- Foot of a six-axis arm that hangs under a carriage. Datum: centre of the mounting face, z away from it.
- Carriage: flat steel plate 660 × 520 × 25 mm, which may be threaded and reamed. The arm must return to its place after removal.
- First joint's reducer: still face 300 mm across at z = 130, with a 140 × 4 mm spigot and twelve M12 threads on a 240 mm circle. Its case turns round it: radius 178 from z = 138, radius 218 from z = 204.
- Cables enter from a 200 × 120 mm box at the rear, through about 150 × 64 mm, and leave through the reducer's bore.
- A 40 × 25 mm stop bar at the rear, struck at z = 248, passes on 70 kN sideways.
- Fork pockets bolt to both flanks, at z = 155.
- Loads: 3.5 kN hanging, 4 kN·m tilting, 2.4 kN·m twisting; about 11 kN·m tilting for a moment, when a runaway carriage hits its end stop.
- 40 a year.

A ring, a deck, a foot and pads on three sides would make a fussy weldment. Sand casting in ductile iron gives them in one piece, with one core for the cable room, and the pattern suits 40 a year.

The foot is 480 × 600 × 30 mm, faced to 28 mm under the bolt heads, and lies inside the carriage's plate. Four M20 bolts at ±205, ±160 hold it. One dowel sits in a 12 mm reamed hole, the other in a slot, so the second fixes only the angle.

The deck is machined to 22 mm, between z = 108 and 130. Twelve M12 screws pass through it from below into the reducer, whose spigot enters a 140 mm bore. Above the deck the wall stands at about radius 195, 17 mm clear of the turning case, and stops at z = 200, 4 mm below its flange.

Lower down the wall is about 25 mm thick, with four ribs to the foot. The stop bar lies in a 12 mm deep slot, so the slot's sides take the blow instead of the screws.

CAD program (FreeCAD, mm):

```python
"""Base."""

import math
import FreeCAD as App
import Part
from FreeCAD import Vector

X, Y, Z, ORIGIN = Vector(1, 0, 0), Vector(0, 1, 0), Vector(0, 0, 1), Vector(0, 0, 0)
BOTH = (-1, 1)
STOCK = 3  # on the machined faces of castings
PITCH = {3: 0.5, 4: 0.7, 5: 0.8, 6: 1, 8: 1.25, 10: 1.5, 12: 1.75, 14: 1.5, 16: 2, 20: 2.5, 24: 3}  # M14 is a fine thread, the others are coarse
TAP_DRILL = {3: 2.5, 4: 3.3, 5: 4.2, 6: 5, 8: 6.8, 10: 8.5, 12: 10.2, 14: 12.5, 16: 14, 20: 17.5, 24: 21}
CLEAR = {3: 3.4, 4: 4.5, 5: 5.5, 6: 6.6, 8: 9, 10: 11, 12: 13.5, 16: 17.5, 20: 22, 24: 26}


def ring(centre, circle, count, start=0):
    turns = [math.radians(start + 360 * k / count) for k in range(count)]
    return [centre + Vector(circle / 2 * math.cos(t), circle / 2 * math.sin(t), 0) for t in turns]


def grid(xs, ys, zs):
    many = lambda v: v if isinstance(v, (tuple, list)) else [v]
    return [Vector(x, y, z) for x in many(xs) for y in many(ys) for z in many(zs)]


def pair(v):
    return (-v, v)


def shifted(places, by):
    return [p + by for p in places]


J1_HUB_CIRCLE, J1_HUB_COUNT, J1_SPIGOT = 240, 12, 140

FOOT_L, FOOT_W, FOOT_T, FOOT_R = 480, 600, 28, 45
BASE_H, BASE_DECK_Z, BASE_DECK_T, BASE_SIDE_Y = 200, 130, 22, 205
BASE_SHELL = [(0, 0), (233, 0), (230, 60), (217, BASE_H - 6), (213, BASE_H), (200, BASE_H), (197, BASE_H - 4), (195, 138), (185, 128), (158, 128), (152, BASE_DECK_Z + STOCK), (0, BASE_DECK_Z + STOCK)]
BASE_ROOM = [(0, -50), (204, -50), (208, -STOCK), (204, 90), (192, BASE_DECK_Z - BASE_DECK_T - STOCK), (66, BASE_DECK_Z - BASE_DECK_T - STOCK), (66, 135), (62, 175), (0, 175)]
BASE_RIB, BASE_RIB_ANGLE = [(215, 10), (335, 10), (335, 34), (222, 100), (215, 100)], 55
BASE_BOLT_AT, BASE_DOWEL_AT = grid(pair(205), pair(160), 0), grid(0, pair(268), 0)
BOX_W = 200
BOX_H = 120
BOX_Z = 66
WINDOW = (150, 64)
BOX_AT = grid(-FOOT_L / 2, pair(88), (BOX_Z - 48, BOX_Z + 48))
J1_STOP = (150, 40, 25)
J1_STOP_Z = 132
J1_STOP_SCREWS = (13, 42)
J1_STOP_SLOT = 12
J1_STOP_X = J1_STOP_SLOT - FOOT_L / 2
FORK_Z = 155
BASE_HUB_SEATS = ring(Z * (BASE_DECK_Z - BASE_DECK_T), J1_HUB_CIRCLE, J1_HUB_COUNT, 180 / J1_HUB_COUNT)


def spun(profile, centre=ORIGIN, axis=Z):
    """The solid of a (radius, height) profile about an axis."""
    outline = Part.makePolygon([Vector(r, 0, h) for r, h in profile + profile[:1]])
    solid = Part.Face(outline).revolve(ORIGIN, Z, 360)
    solid.Placement = App.Placement(centre, App.Rotation(Z, axis))
    return solid


def rounded_rectangle(width, height, corner, centre=ORIGIN):
    """A wire in a plane parallel to XY."""
    x, y = width / 2 - corner, height / 2 - corner
    corners = [(x, y), (-x, y), (-x, -y), (x, -y)]
    arcs = [Part.makeCircle(corner, centre + Vector(cx, cy, 0), Z, 90 * k, 90 * k + 90) for k, (cx, cy) in enumerate(corners)]
    edges = []
    for k, arc in enumerate(arcs):
        following = arcs[(k + 1) % 4]
        edges += [arc, Part.makeLine(arc.valueAt(arc.LastParameter), following.valueAt(following.FirstParameter))]
    return Part.Wire(edges)


def tapered(width, height, corner, centre, amount, taper):
    """A rounded block that narrows upward, with its draft in degrees."""
    inset = amount * math.tan(math.radians(taper))
    bottom = rounded_rectangle(width, height, corner, centre)
    top = rounded_rectangle(width - 2 * inset, height - 2 * inset, corner - inset, centre + Z * amount)
    return Part.makeLoft([bottom, top], True, True)


def pocket(width, height, corner, at, length):
    """A rounded block along x, with its width along y and its height along z."""
    solid = Part.Face(rounded_rectangle(width, height, corner)).extrude(Z * length)
    solid.Placement = App.Placement(at, App.Rotation(Y, Z, X, "ZXY"))
    return solid


def drilled(places, out, d, depth, above=0.5):
    """Flat-ended holes, from a little above the face."""
    return [Part.makeCylinder(d / 2, depth + above, p + out * above, out * -1) for p in places]


def point(radius, deep):
    return [(radius, -deep), (0, -deep - radius * math.tan(math.radians(31)))]


def tapped(places, out, size, depth, through=False):
    if through:
        return drilled(places, out, size, depth + 2 * PITCH[size])
    r, core = size / 2, TAP_DRILL[size] / 2
    profile = [(0, 0.5), (r, 0.5), (r, -depth), (core, -depth)] + point(core, depth + 3 * PITCH[size])
    return [spun(profile, p, out) for p in places]


def base_body():
    foot = tapered(FOOT_L, FOOT_W, FOOT_R, Z * -STOCK, FOOT_T + STOCK + 2, 2)
    foot = foot.makeFillet(5, [e for e in foot.Edges if e.CenterOfMass.z > FOOT_T + 2 - 0.01])
    parts = [spun(BASE_SHELL)]
    for deep, width, height in ((64, BOX_W + 22, BOX_Z + BOX_H / 2 + 4), (46, J1_STOP[1] + 56, BASE_H)):  # pads for the connector box and the stop
        parts.append(tapered(deep, width, 10, Vector(-FOOT_L / 2 - 5.5 + deep / 2, 0, -STOCK), height, 1.1))
    sides = []
    for s in BOTH:
        points = [Vector(r - z / 30, s * (12 - z / 25), z) for r, z in BASE_RIB]
        sides.append(Part.makePolygon(points + points[:1]))
    rib = Part.makeLoft(sides, True, True)
    for angle in (BASE_RIB_ANGLE, -BASE_RIB_ANGLE, 180 + BASE_RIB_ANGLE, 180 - BASE_RIB_ANGLE):
        parts.append(rib.rotated(ORIGIN, Z, angle))
    body = foot
    for part in parts:
        body = body.fuse(part).removeSplitter()
    return body


def base_core():
    window = pocket(WINDOW[0], WINDOW[1], 16, Vector(-FOOT_L / 2 - 40, 0, BOX_Z), 130)
    return spun(BASE_ROOM).fuse(window).removeSplitter()


slot_z = (J1_STOP_Z + BASE_H) / 2 + 5
cuts = [base_core(), pocket(J1_STOP[1], BASE_H - J1_STOP_Z + 20, 5, Vector(J1_STOP_X - J1_STOP_SLOT - 1, 0, slot_z), J1_STOP_SLOT + 1)]

# Foot bolts
bolt_seats = shifted(BASE_BOLT_AT, Z * FOOT_T)
cuts += drilled(bolt_seats, Z, 40, 0, 8.5)
cuts += drilled(bolt_seats, Z, CLEAR[20], FOOT_T + STOCK + 1)

# Underside
under_z = BASE_DECK_Z - BASE_DECK_T
cuts.append(Part.makeBox(FOOT_L + 24, FOOT_W + 4, STOCK + 1, Vector(-FOOT_L / 2 - 12, -FOOT_W / 2 - 2, -STOCK - 1)))
cuts += drilled([Z * under_z], Z * -1, 280, 0, STOCK + 0.5)
cuts += drilled(BASE_HUB_SEATS, Z * -1, CLEAR[12], BASE_DECK_T + STOCK + 1)
cuts.append(spun([(0, 0.5), (6, 0.5), (6, -17)] + point(5.9, 17), BASE_DOWEL_AT[0], Z * -1))

# Dowel slot along y, toward the first dowel: the second only clocks the piece, and their distance is free
slot_r = 12.04 / 2
slot_y = 14 / 2 - slot_r
at = BASE_DOWEL_AT[1]
slot = Part.Wire([
    Part.makeCircle(slot_r, at + Y * slot_y, Z, 0, 180),
    Part.makeLine(at + Vector(-slot_r, slot_y, 0), at + Vector(-slot_r, -slot_y, 0)),
    Part.makeCircle(slot_r, at - Y * slot_y, Z, 180, 360),
    Part.makeLine(at + Vector(slot_r, -slot_y, 0), at + Vector(slot_r, slot_y, 0)),
])
cuts.append(Part.Face(slot).extrude(Z * 17))

# Deck
spigot_r = J1_SPIGOT / 2
cuts += drilled([Z * BASE_DECK_Z], Z, 320, 0, STOCK + 0.5)
cuts.append(spun([(0, 0.5), (spigot_r + 1, 0.5), (spigot_r + 1, 0), (spigot_r, -1), (spigot_r, -BASE_DECK_T - 1), (0, -BASE_DECK_T - 1)], Z * BASE_DECK_Z))

# Sides
for s in BOTH:
    cuts.append(Part.makeBox(240, 25, 104, Vector(-120, BASE_SIDE_Y if s > 0 else -BASE_SIDE_Y - 25, FORK_Z - 52)))
    cuts += tapped(grid(pair(32), s * BASE_SIDE_Y, (FORK_Z - 16, FORK_Z + 16)), Y * s, 12, 19, True)

# Rear
cuts.append(Part.makeBox(7, 250, BASE_H + 10, Vector(-FOOT_L / 2 - 7, -125, -5)))
cuts += tapped(BOX_AT, X * -1, 6, 13)
cuts += tapped(grid(J1_STOP_X, 0, [J1_STOP_Z + z for z in J1_STOP_SCREWS]), X * -1, 12, 18)

result = base_body()
for cut in cuts:
    result = result.cut(cut)
result = result.removeSplitter()
Part.show(result)
```
